- Job: top section of a take-apart lute neck, between the middle section and the glued-on head.
- Datum: playing face y 0, y backward; z 0 at the tip of the middle section's front tongue.
- Middle section, 27 × 30 mm: the parting face leans 2 degrees through y 15, z −25. Tongue tenon 16 × 6 × 18 mm at y 7.6. Back shoulder at z −50, with a mortise 14 × 6.5 × 19 mm at y 22.4.
- Head: foot at z 215, 39 mm wide; tenon 28 × 10 × 20 mm at y 16, with a 5.2 mm hole from front to back at x −9.5, z 202, where the buzz spring passes through.
- Nut: 33 × 4 × 6 mm, against the head, 2 mm proud.
- Buzz case: 7 × 10 mm, 8.5 deep, at x −9.5, z 202. Behind it come a 4.6 mm spring ending at y 23.45 and an M3 screw with a 6 mm collar seated at y 28.5.
- The thick string swings above the case.
- Loads: the strings' steady pull, 100 N downward at y −2, z 215; and a push of 30 N at z 285, any direction. 300 a year.

The buzz case reaches 13 mm off centre, just where a 26 mm neck ends. So the neck narrows from 27 to 26 mm for the fingers up to z 172, then swells to 56 mm at z 202. Facets bring it back to the head's 39 mm.

It is routed from rosewood: the head's mortise on end, then the seats from the front, then the outline and the 12 mm rounding behind. A shallow hollow, 1 mm deep, lies under the thick string between nut and case. The spring's 5 mm bore leaves 5 mm of wood above the collar's recess for the screw to pull on.

Below, a back tongue with a 14 mm wide tenon meets the middle section. The push makes 30 × 285 = 8,600 N mm at its root, where it is thickest: 15.9 mm against 14.1 at the tip. The strings pull 24 mm in front of the tongue's middle there, and add 100 × 24 = 2,400 N mm to a forward push: 11,000 in all. Five sunk dots mark semitones.

The part in CadQuery (millimetres):

```python
"""Upper neck."""

import math

import cadquery as cq

GLUE = 0.1
SWELL_Z = 822
WIDEST_Z = 852
HEAD_Z = 865
LOW_JOINT, HIGH_JOINT = 392, 650  # dry joints, parted for carrying
NECK_TOP_W, NECK_LOW_W, NECK_D, NECK_R, SWELL_W = 26, 28, 30, 12, 56
LAP_L, LAP_ANGLE = 50, 2  # each is a stepped scarf, with a tenon on the tip of both tongues
TENON_W = {1: 16, -1: 14}  # front and back tongue: unlike, so that no section goes in upside down
TENON_T, TENON_L, TENON_Y, LEAD_L, LEAD_ANGLE = 6, 18, 6.5, 2, 30  # TENON_Y: off the scarf's face; LEAD: the tapered tip
MORTISE_T, MORTISE_L, LEAN = 6.5, 19, 10  # it leans toward the scarf's face, and so wedges the tongues together
LAND, RELIEF, DRAW = 7, 0.2, 0.05  # only its deep end bears, and springs the tenon by DRAW: about 40 N to part
HEAD_TENON, HEAD_TENON_Y = (28, 10, 20), 16
NUT_L = 33
NUT_W = 4
NUT_PROUD = 2
NUT_R = 1.5
NUT_H = 6
BUZZ_R, BUZZ_DEEP, BUZZ_Z = 10, 1, 857  # hollow under the thick string
SCALE = 795  # nut to bridge
MARKS, MARK_D, MARK_DEEP, MARK_Y = 21, 4, 0.5, 11
CASE = (7, 10)
CASE_R = 2.2
CASE_Z = 852
CASE_DEEP = 8.5
BLOCK_H = 8
CREST = 0.55
SCREW_HOLE = 3.4
COLLAR = (6, 5)
COLLAR_SUNK = 1.5
SPRING_L = 16
SPRING_BORE = 5
BOX_W = 39
NUT_PITCH = 9.5


def neck_width(z):
    return NECK_LOW_W + (NECK_TOP_W - NECK_LOW_W) * max(z - LOW_JOINT, 0) / (SWELL_Z - LOW_JOINT)


def lap_place(seam, way):
    """The middle of the scarf under a seam of the playing face, for a section that ends upward (1) or downward (-1)."""
    return cq.Location((0, NECK_D / 2, seam - LAP_L / 2), (1, 0, 0), LAP_ANGLE + 90 - 90 * way)


def marks(low, high):
    """Where the position marks between two heights lie on the left side of a neck section."""
    return [(-neck_width(z) / 2, MARK_Y, z - low) for z in MARK_Z if low < z < high]


NUT_Z = HEAD_Z - NUT_W  # its lower edge, where the strings leave it
MARK_Z = [NUT_Z - SCALE * (1 - 2 ** (-n / 12)) for n in range(1, MARKS + 1)]
TIP_END = TENON_L + 4  # a section's blank reaches so far above its upper seam
LAP_END = LAP_L + TIP_END  # and so far under its lower one
LEANING = cq.Location((0, -TENON_Y, LAP_L / 2), (1, 0, 0), -LEAN)  # a tenon's root, along the mortise that takes it
BLOCK_Y = BLOCK_H - CREST


def head_tenon(z, play=0):
    """It reaches down from height z; with play, the mortise for it, which is 1 deeper."""
    return (
        cq.Workplane("XY", origin=(0, HEAD_TENON_Y, z))
        .slot2D(HEAD_TENON[0] + play, HEAD_TENON[1] + play)
        .extrude(-HEAD_TENON[2] - bool(play))
    )


def tenon(wide):
    wedge = (  # its wedge face
        cq.Workplane(cq.Plane(LEANING))
        .center(0, -DRAW)
        .slot2D(wide, MORTISE_T)
        .extrude(LAP_L, both=True)
    )
    return (
        cq.Workplane("XY", origin=(0, -TENON_Y, LAP_L / 2))
        .slot2D(wide, TENON_T)
        .extrude(TENON_L - LEAD_L)
        .faces(">Z")
        .workplane()
        .slot2D(wide, TENON_T)
        .extrude(LEAD_L, taper=LEAD_ANGLE)
        .intersect(wedge)
    )


def scarf(seam, way):
    """All that a section loses at a joint. It keeps a tongue with its tenon, and has a mortise in its shoulder."""
    part = (
        cq.Workplane("YZ")
        .polyline([(0, -LAP_L / 2), (NECK_D, -LAP_L / 2), (NECK_D, LAP_L), (-NECK_D, LAP_L), (-NECK_D, LAP_L / 2), (0, LAP_L / 2)])
        .close()
        .extrude(NECK_D, both=True)
        .cut(tenon(TENON_W[way]))
    )
    root = cq.Plane(cq.Location((0, 0, 0), (1, 0, 0), 180) * LEANING)
    for play, depth in ((2 * RELIEF, MORTISE_L - LAND), (0, MORTISE_L)):
        part = part.union(
            cq.Workplane(root).slot2D(TENON_W[-way] + play, MORTISE_T + play).extrude(depth, both=True)
        )
    return cq.Workplane(obj=part.val().moved(lap_place(seam, way)))


def dots(low, high):
    return [
        cq.Workplane("YZ", origin=(x - 1, y, z)).circle(MARK_D / 2).extrude(1 + MARK_DEEP)
        for x, y, z in marks(low, high)
    ]


swell, widest, top = (z - HIGH_JOINT for z in (SWELL_Z, WIDEST_Z, HEAD_Z))

neck = (
    cq.Workplane("XZ")
    .moveTo(0, top)
    .lineTo(SWELL_W / 2, top)
    .lineTo(SWELL_W / 2, widest)
    .tangentArcPoint((NECK_TOP_W / 2, swell), relative=False)
    .lineTo(neck_width(HIGH_JOINT - LAP_END) / 2, -LAP_END)
    .lineTo(0, -LAP_END)
    .mirrorY()
    .extrude(-NECK_D)
)
neck = neck.edges(">Y").filter(lambda e: 0 < e.Center().z < top - 1).fillet(NECK_R)

facet = (  # facets from the swelling to the pegbox
    cq.Workplane("XZ")
    .polyline([(SWELL_W / 2, widest), (SWELL_W, widest), (SWELL_W, top), (BOX_W / 2, top)])
    .close()
    .extrude(-NECK_D)
)
neck = neck.cut(facet).cut(facet.mirror("YZ"))

nut_seat = (  # seat of the nut
    cq.Workplane("XZ", origin=(0, 0, top))
    .rect(NUT_L + GLUE, 2 * NUT_W + GLUE)
    .extrude(NUT_PROUD - NUT_H)
    .edges("|Y")
    .fillet(NUT_R)
)
neck = neck.cut(nut_seat)

hollow = (
    cq.Workplane("XY", origin=(-NUT_PITCH, BUZZ_DEEP - BUZZ_R, BUZZ_Z - HIGH_JOINT))
    .moveTo(-SWELL_W, 0)
    .lineTo(BUZZ_R, 0)
    .threePointArc((BUZZ_R * math.sqrt(0.5), BUZZ_R * math.sqrt(0.5)), (0, BUZZ_R))
    .lineTo(-SWELL_W, BUZZ_R)
    .close()
    .revolve(360, (0, 0, 0), (1, 0, 0))
)
neck = neck.cut(hollow)

buzz = cq.Workplane("XZ", origin=(-NUT_PITCH, 0, CASE_Z - HIGH_JOINT))  # z out of the playing face
pocket = (  # pocket of the buzz case
    buzz.rect(CASE[0] + GLUE, CASE[1] + GLUE)
    .extrude(-CASE_DEEP)
    .edges("|Y")
    .fillet(CASE_R)
)
neck = neck.cut(pocket)

# for its spring and screw
neck = neck.copyWorkplane(buzz).cboreHole(SCREW_HOLE, SPRING_BORE, BLOCK_Y + SPRING_L, NECK_D)
collar = (
    cq.Workplane("XZ", origin=(-NUT_PITCH, NECK_D, CASE_Z - HIGH_JOINT))
    .circle(COLLAR[0] / 2 + RELIEF)
    .extrude(COLLAR_SUNK, both=True)
)
neck = neck.cut(collar)

for tool in [scarf(0, -1), head_tenon(top, GLUE), *dots(HIGH_JOINT, HEAD_Z)]:
    neck = neck.cut(tool)

result = neck
```
